Hot R404A gives up its heat in a condenser with ten parallel passes through aluminium fins. Design the piece that forms two neighbouring passes and joins them at one end. Distances are from the condenser's middle, along the passes.
- The passes lie 27 mm apart.
- 64 fins have holes of 8.15 mm, all but the last fin's with collars of the same bore. The piece must slide in from one side and afterwards touch every collar tightly.
- Steel end plates, 1 mm thick, stand with their inner faces at 95 mm on each side. Their holes are 8.2 mm.
- At the open ends, connecting tubes of 6.35 mm are brazed in, 8 mm deep, outside the end plate.
- The cabinet's wall is at 124 mm.
- Pressure is up to 22 bar.
- Each condenser has five of these: 7,500 a year.

Bending one tube into a U joins two passes without a braze at that end. Copper conducts the heat, bends and can be expanded cold.

The tube starts at 8 × 0.8 mm, so it slides through the 8.15 mm collars. Once in place, its legs are expanded from inside to 8.2 mm, 0.05 mm more than the collars, which makes them grip. The wall thins to 0.78 mm; at 22 bar it carries 2.2 × 8.2 / (2 × 0.78) = 11.6 MPa. The bore becomes 6.64 mm, which leaves about 0.15 mm of braze gap round the connecting tubes.

The open ends stand 8 mm out of the end plate, the depth of the brazed joint. At the other side the expanded length stops flush with the plate, and the bend starts 2 mm further out. The passes set its radius at 13.5 mm. It reaches 115.5 mm from the middle, 8.5 mm short of the wall.

The model, in build123d:

```python
"""Hairpin. Its open ends lie at x = 0, and the condenser's middle at x = 104."""

from build123d import *

SKIN = 1
COIL_TUBE = (8, 0.8)
EXPANDED_TUBE = (8.2, 0.78)
LAP = 8
LEVEL_PITCH = 27
CORE_HALF = 95
TUBE_END = CORE_HALF + SKIN + LAP
UP = (Align.CENTER, Align.CENTER, Align.MIN)
X = Vector(1, 0, 0)


def facing(point, way):
    return Plane(Vector(point), z_dir=way).location


def u_turn(leg, span):
    with BuildLine() as line:
        first = Line((0, -span / 2), (leg, -span / 2))
        bend = JernArc(first @ 1, (1, 0), span / 2, 180)
        Line(bend @ 1, (0, span / 2))
    return line.wire()


def pipe(path, d, wall):
    with BuildPart() as part:
        with BuildSketch(Plane(path @ 0, z_dir=path % 0)):
            Circle(d / 2)
            Circle(d / 2 - wall, mode=Mode.SUBTRACT)
        sweep(path=path)
    return part.part


def hairpin_path():
    return u_turn(TUBE_END + CORE_HALF + 3, LEVEL_PITCH)


(d, wall), length = EXPANDED_TUBE, TUBE_END + CORE_HALF + SKIN
with BuildPart() as hairpin:
    add(pipe(hairpin_path(), *COIL_TUBE))
    with Locations(*[facing((0, s * LEVEL_PITCH / 2), X) for s in (-1, 1)]):
        Cylinder(d / 2, length, align=UP)
        Cylinder(d / 2 - wall, length, align=UP, mode=Mode.SUBTRACT)

result = hairpin.part
```
